The equipment of an underwater vehicle slides into its hull as one chassis. This part ties the chassis together at the front and supports the ballast tank there.

All positions are from the tank's axis; "rear" is the face toward the tank.

1. Tank: 54 mm diameter, about 0.5 kg when full. Its end enters from the rear and rests on a rubber pad, 12 mm across and 3 mm thick when squeezed.
2. Two keel bars, 15 × 10 mm with M4 end threads, butt against the rear face 33.5 mm to each side and 17.5 mm below.
3. A deck lies 28 mm above, with M3 screws 23.5 mm to each side.
4. Two batteries must slide past endwise: they fill 29 to 57 mm to each side, from 9 mm below the axis upward.
5. The hull's opening is 29.5 mm below at the middle. It rises to corners 45 mm out and 23 mm below, then outward at 48°.
6. Dry air. Ten a year.

Everything here meets a flat plate from the front, the rear or above, so the part is a 12 mm PETG plate, printed solid with its pocket up and without supports.

The tank's pocket is 54.6 mm across and 9 mm deep, which leaves a 3 mm floor for the pad. Between deck and hull there is hardly more height than the tank itself: above the pocket only 0.7 mm would remain, and below it 1.5 mm. A 24 mm wide notch therefore opens the pocket at top and bottom instead of leaving skins that thin.

The upper part is cut back to 28.7 mm each side so that the batteries pass. That leaves 1.4 mm beside the pocket at its widest, enough to locate a 0.5 kg tank but the part's weakest place. Below, the plate spreads into a foot with 4.5 mm holes for the keel bars' screws. Its edge follows the hull with 0.8 mm clearance, so the chassis slides. Two M3 inserts in the top hold the deck.

CAD program (build123d, mm):

```python
"""Front cradle, in the vehicle's coordinates: x runs aft, y to starboard, z up. The tank's axis lies at y = 0, z = 63, and the rear face at x = 170."""

import math
from functools import cache
from build123d import *

PORT, STARBOARD = -1, 1
SIDES = (PORT, STARBOARD)
AFT = (1, 0, 0)
PLAY = 0.3
LEAD_IN = 0.4
CLEAR = {3: 3.4, 4: 4.5, 5: 5.5, 10: 10.5}  # clearance holes by thread
INSERT_L = {3: 6, 4: 8, 5: 8}  # heat-set inserts by thread
STATION = 50
LINES = [
    (106, 53, 98, 67, 65, 44, 44, 34),
    (118, 57.5, 109.5, 78.5, 70, 47.5, 34.5, 26),
    (128, 61, 119.5, 89.5, 75.5, 50, 30, 22),
    (135.5, 63.5, 127, 97.5, 79.5, 52, 28.5, 20.5),
    (139, 64, 130, 102, 81.5, 53.5, 28, 20),
    (140, 64, 131, 103, 82.5, 54, 28, 20),
    (139.5, 63, 130.5, 102, 83.5, 54, 28.5, 20.5),
    (137.5, 60.5, 128.5, 98.5, 84.5, 54, 30, 21.5),
    (133, 57.5, 125, 93, 85, 53, 32, 24),
    (126.5, 55, 118, 85, 85, 51, 37, 29.5),
    (117, 54, 106.5, 74, 85, 47, 45, 38),
]
SHOULDER_R, CHINE_R, BILGE_R = 5, 10, 6
WALL = 10
FRAME_DEPTH = 3
FRAME_INSET = WALL + FRAME_DEPTH
SLIDE = 0.8  # between the plate's edge and the hull's opening
CRADLE_T = 12
CRADLE_W = 114
FRONT_CRADLE_X = 158
CRADLE_FLOOR = 3
CRADLE_NOTCH = 24
KEEL_H = 10
KEEL_Y = 33.5
KEEL_Z = 45.5
KEEL_X = FRONT_CRADLE_X + CRADLE_T
DECK_Z = 91
DECK_W = 114
DECK_SCREW_Y = 23.5
PACK_W = 28
PACK_Y = (DECK_W - PACK_W) / 2
TANK_D = 54
TANK_Z = 63


def across(x):
    """The plane square to the keel at x: its own x is the vehicle's y, its y is z, and it faces aft."""
    return Plane.YZ.offset(x)


def facing(at, way):
    """A place whose z points along way."""
    return Location(Plane(origin=at, z_dir=way, x_dir=(1, 0, 0) if abs(way[0]) < 0.9 else (0, 1, 0)))


def on(x, spots, way):
    """Places at (y, z) spots in the plane at x."""
    return [facing((x, y, z), way) for y, z in spots]


def bore(places, d, depth, lead=0):
    """Sinks a hole at each place into the part that is being built, with a lead-in at its mouth."""
    mouth = [(d / 2, -lead), (d / 2 + lead, 0)] if lead else [(d / 2, 0)]
    with Locations(*places):
        add(turned([(0, 0), (0, -depth), (d / 2, -depth), *mouth]), mode=Mode.SUBTRACT)


def insert_holes(places, thread):
    bore(places, thread + 1, INSERT_L[thread] + 1.5, LEAD_IN)


def turned(profile):
    """A solid of revolution about z, from (radius, z) corners."""
    with BuildPart() as body:
        with BuildSketch(Plane.XZ):
            Polygon(*profile, align=None)
        revolve(axis=Axis.Z)
    return body.part


def block(x, y, z, mode=Mode.ADD):
    """A box between two values each of x, y and z, in the part that is being built."""
    with Locations((sum(x) / 2, sum(y) / 2, sum(z) / 2)):
        Box(*(abs(b - a) for a, b in (x, y, z)), mode=mode)


def span(middle, size):
    return middle - size / 2, middle + size / 2


def lines_at(x):
    """The row of LINES at x, on fair curves through the stations."""
    k = min(max(int(x // STATION), 0), len(LINES) - 2)
    t, (b, c) = x / STATION - k, LINES[k : k + 2]
    a = LINES[k - 1] if k else [3 * p - 3 * q + r for p, q, r in zip(*LINES[:3])]
    d = LINES[k + 2] if k + 2 < len(LINES) else [p - 3 * q + 3 * r for p, q, r in zip(*LINES[-3:])]
    return tuple(q + t * (r - p + t * (2 * p - 5 * q + 4 * r - s + t * (3 * (q - r) + s - p))) / 2 for p, q, r, s in zip(a, b, c, d))


@cache
def outline(row, inset=0, radii=(SHOULDER_R, CHINE_R, BILGE_R)):
    """Arched deck, bevelled flanks and arched belly, inset from the skin."""
    crown, *corners, keel = row
    shoulder, chine, bilge = corners = [Vector(y, z) for y, z in zip(corners[::2], corners[1::2])]
    deck, belly = [Vector(1, 0).rotate(Axis.Z, -2 * math.degrees(math.atan2(z - p.Y, p.X))) for z, p in ((crown, shoulder), (keel, bilge))]
    inward = [way.normalized().rotate(Axis.Z, -90) for way in (deck, chine - shoulder, bilge - chine, -belly)]
    right = [p + (a + b) * inset / (1 + a.dot(b)) for p, a, b in zip(corners, inward, inward[1:])]
    left = [Vector(-p.X, p.Y) for p in right]
    with BuildSketch() as section:
        with BuildLine():
            ThreePointArc(left[0], (0, crown - inset), right[0])
            Polyline(*right)
            ThreePointArc(right[2], (0, keel + inset), left[2])
            Polyline(*left[::-1])
        make_face()
        for *pair, radius in zip(left, right, radii):
            fillet([section.vertices().sort_by_distance(p)[0] for p in pair], radius)
    return section.sketch.face()


KEELS = [(side * KEEL_Y, KEEL_Z) for side in SIDES]


def cradle_blank(x, fits_at, width, foot=0):
    """A plate that passes the hull's opening at fits_at, cut off under the deck and to width, with holes for the deck's two inserts."""
    with BuildPart() as blank:
        with BuildSketch(across(x)):
            add(outline(lines_at(fits_at), FRAME_INSET + SLIDE))
            with Locations((0, (foot + DECK_Z) / 2)):
                Rectangle(width, DECK_Z - foot, mode=Mode.INTERSECT)
        extrude(amount=CRADLE_T)
        insert_holes([Pos(x + CRADLE_T / 2, side * DECK_SCREW_Y, DECK_Z) for side in SIDES], 3)
    return blank.part


def tank_pocket(x, way):
    """Sinks the tank's seat into the cradle that is being built, from its face at x, and opens it where deck and keel leave no wall."""
    depth = CRADLE_T - CRADLE_FLOOR
    bore(on(x, [(0, TANK_Z)], way), TANK_D + 2 * PLAY, depth, LEAD_IN)
    block((x, x - way[0] * depth), span(0, CRADLE_NOTCH), (0, DECK_Z), Mode.SUBTRACT)


with BuildPart() as cradle:
    add(cradle_blank(FRONT_CRADLE_X, FRONT_CRADLE_X, CRADLE_W))
    tank_pocket(KEEL_X, AFT)
    bore(on(KEEL_X, KEELS, AFT), CLEAR[4], CRADLE_T)
    for side in SIDES:
        block((FRONT_CRADLE_X, KEEL_X), (side * (PACK_Y - PACK_W / 2 - PLAY), side * CRADLE_W), (KEEL_Z + KEEL_H / 2, DECK_Z), Mode.SUBTRACT)

result = cradle.part
```
